- Insulates a transformer's core from the steel clamps that grip its yokes, so that the core is earthed at one place only.
- Four per transformer, one on each face of two yokes: 1,600 a year.
- Datum: middle of the yoke's face; x along the yoke, z up. Sizes in mm.
- Yoke face: 348 × 60, including its joints with the limbs.
- Clamp: a flat steel web, 494 long, which ends 20 past the yoke's middle line on the coils' side. M8 bolts at x ±184, past the yoke's ends, draw it up.
- At one of the four places a copper earth strip, 24 high and 1.5 thick, must touch both yoke and clamp. It lies at mid-height, from x 152 outward.
- Baked in varnish with the core; insulation class 220 °C.

The board must keep yoke and clamp apart under pressure, in the heat of the core. Hard aramid board suits class 220 and does not melt. It is flat, and 1,600 a year justify a steel-rule die, which cuts the whole outline at one stroke.

It covers the full 348 × 60 face with its joints. On the coils' side it therefore reaches 10 past the clamp's edge, so the steel can't touch the yoke there.

The thickness is 1.5, equal to the copper strip's. The clamp then bears on board and strip together, and stays flat.

A notch of 26 × 26 in one end lets the strip through, with 1 free above and below and 4 at its inner end. It sits at mid-height, so the board fits either way up. All four boards have it, though only one needs it: the clamp can't sink into an empty notch, and one die serves them all. The corners are rounded to 2.

The part in FreeCAD (millimetres):

```python
"""Yoke board. Covers the yoke and its joints; the notch takes the core's earth strip."""

import FreeCAD as App
import Part
from FreeCAD import Vector

LIMB_W = 60
LIMB_PITCH = 144
CORE_W = 2 * LIMB_PITCH + LIMB_W
BOARD_T, BOARD_CORNER, BOARD_NOTCH = 1.5, 2, 26

board = Part.makeBox(CORE_W, BOARD_T, LIMB_W, Vector(-CORE_W / 2, -BOARD_T, -LIMB_W / 2))
notch = Part.makeBox(
    BOARD_NOTCH, BOARD_T, BOARD_NOTCH,
    Vector(CORE_W / 2 - BOARD_NOTCH, -BOARD_T, -BOARD_NOTCH / 2),
)
board = board.cut(notch)

corners = [e for e in board.Edges if e.BoundBox.YLength > BOARD_T / 2]
board = board.makeFillet(BOARD_CORNER, corners)

result = board
Part.show(result)
```
